120 a year, two per unit. The part is a block that stands beside a lever guard on a breaker and holds a locking pin that runs through the guard.

It hangs behind a 6.35 mm plate, whose rear face is 38.1 mm off the door. Measure depth from that face, and height from the pin's line. The plate is 50.8 mm high there, from -10 to 40.8 mm, and has countersunk holes for M5 x 16 screws at 20 and 33 mm. The pin is 5 mm in diameter, runs sideways at a depth of 19.05 mm, and is pushed in by hand from the right. An M6 x 15 ball plunger, set through the plate, must press on it so that it can't slide out by itself.

The breaker's escutcheon stands 4 mm off the door and must not be touched. Sideways, 14 mm is free. The pin loads the block with 303 N toward the door. Indoor use.

All the features are holes in a plain block, so it is sawn from 12.7 mm 6061 bar and drilled, 50.8 mm long like the plate in front of it.

At 31.75 mm deep it ends 6.35 mm off the door, which clears the escutcheon by 2.35 mm and leaves 10 mm of metal behind the pin. The plunger's 5 mm drill crosses the pin's hole and the hole's mouth is 0.9 mm deep, so the pin bears on 12.7 - 5 - 0.9 = 6.8 mm. Its pressure there is only 303 N/(5 x 6.8 mm) = 9 MPa.

The hole is reamed to 5.2 mm, so the pin slides freely without much play. Its right-hand mouth is opened to 7 mm, because the pin comes from that side and its tip has to find the hole.

The M6 thread for the plunger runs from the face against the plate in to the pin's line, so the ball's pressure can be set by turning it. Two M5 threads, 12 mm deep, take the screws from the plate. All three are worked from the same face.

The part in CadQuery (millimetres):

```python
"""Saddle cheek.

z = 0 is the face against the plate, and -z points to the door. y runs upward from the block's lower end,
which is 10 mm below the pin's line.
"""

import cadquery as cq

PITCH = {3: 0.5, 4: 0.7, 5: 0.8, 6: 1.0, 8: 1.25, 10: 1.5, 16: 1.5}
TAP_DRILL = {3: 2.5, 4: 3.3, 5: 4.2, 6: 5.0, 8: 6.8}
RUN_OUT = 3  # pitches that a blind hole is drilled past its thread
BAR = 12.7
RAIL = 38.1
RAIL_Z = RAIL / 2
SADDLE_L = 50.8
CHEEK_H = 31.75
CHEEK_SCREW_YS = (30, 43)
CHEEK_THREAD = 12
LOCK_Y = 10  # the pin's line, from the lower end
LOCK_HOLE = 5.2
LOCK_MOUTH = 7


def blind_thread(body, points, size, depth):
    return body.pushPoints(points).cboreHole(
        TAP_DRILL[size], size, depth, depth + RUN_OUT * PITCH[size]
    )


cheek = (
    cq.Workplane("XY")
    .moveTo(0, SADDLE_L / 2)
    .rect(BAR, SADDLE_L)
    .extrude(-CHEEK_H)
)
cheek = blind_thread(cheek, [(0, y) for y in CHEEK_SCREW_YS], 5, CHEEK_THREAD)
cheek = blind_thread(cheek, [(0, LOCK_Y)], 6, RAIL_Z)
cheek = (
    cheek.copyWorkplane(cq.Workplane("YZ", origin=(BAR / 2, 0, 0)))
    .pushPoints([(LOCK_Y, -RAIL_Z)])
    .cskHole(LOCK_HOLE, LOCK_MOUTH, 90)
)

result = cheek
```
